Operators change the bit sockets of a tightening machine by hand and need eight spares within reach. Each spare is a steel socket 31 mm across and 34 mm long, with a hardened 9 mm bit that sticks out 52 mm from one end. The other end has the drive, which should face up so that the socket can go straight onto the tool. The bits' edges must not be knocked.

The tray lies on a steel shelf beside a conveyor. Measured from the conveyor's side and from the tray's middle, the shelf's two M6 screws come up from below, 100 mm out and 120 mm to either side, and stand 16 mm above the shelf. Room: 220 mm out and 400 mm along. Below the shelf there is free space, and the shelf can be pierced where you need it. Gloved hands, some oil. Forty a year.

Drive end up means bit end down, so each socket stands in a round nest and its bit hangs through the floor, touching nothing. A nest is 32 mm across and 12 mm deep: 0.5 mm of play a side, and 22 mm of socket left to grip. The hole under it is 11 mm, 1 mm clear of the bit all round. The bit reaches 44 mm below the tray, so the shelf must be pierced too: a 14 mm hole under each nest, 50 and 150 mm out from the conveyor's side, and 45 and 135 mm to either side of the tray's middle.

Two rows of four, 100 mm apart and at a 90 mm pitch, leave 59 mm between sockets for a gloved hand. That makes the tray 360 by 200 mm, inside the room given.

The material is acetal. It doesn't mark the sockets, takes oil, and cuts cleanly. At 40 a year the tray is milled from 20 mm plate, all from one side. The floor under the nests is 8 mm thick.

Two M6 threads go right through the plate, so the screws from below get their full 16 mm, and no screw head stands among the sockets.

The part in FreeCAD (millimetres):

```python
"""Socket tray."""

import FreeCAD as App
import Part
from FreeCAD import Vector


def grid(us, vs):
    return [(u, v) for u in us for v in vs]


def both(size, middle=0):
    return middle - size, middle + size


TRAY_LENGTH = 360
TRAY_WIDTH = 200
TRAY_THICK = 20
TRAY_NEST = 32
TRAY_FLOOR = 8
TRAY_BIT = 11
TRAY_SCREWS = both(120)


def bore(shape, d, start, end, at):
    rods = [Part.makeCylinder(d / 2, end - start, Vector(x, y, start)) for x, y in at]
    return shape.cut(rods)


def block(x, y, z, radius):
    """A box between pairs of coordinates, with its edges along the axis rounded."""
    box = Part.makeBox(x[1] - x[0], y[1] - y[0], z[1] - z[0], Vector(x[0], y[0], z[0]))
    upright = [e for e in box.Edges if e.BoundBox.ZLength > (z[1] - z[0]) / 2]
    return box.makeFillet(radius, upright)


TRAY_NESTS = grid(both(50, TRAY_WIDTH / 2), (-135, -45, 45, 135))


def make_socket_tray():
    tray = block((0, TRAY_WIDTH), both(TRAY_LENGTH / 2), (0, TRAY_THICK), 10)
    tray = bore(tray, TRAY_NEST, TRAY_FLOOR, TRAY_THICK, at=TRAY_NESTS)
    tray = bore(tray, TRAY_BIT, 0, TRAY_FLOOR, at=TRAY_NESTS)  # spare sockets stand drive end up, with their bits hanging through
    tray = bore(tray, 6, 0, TRAY_THICK, at=grid((TRAY_WIDTH / 2,), TRAY_SCREWS))
    return tray


result = make_socket_tray()
Part.show(result)
```
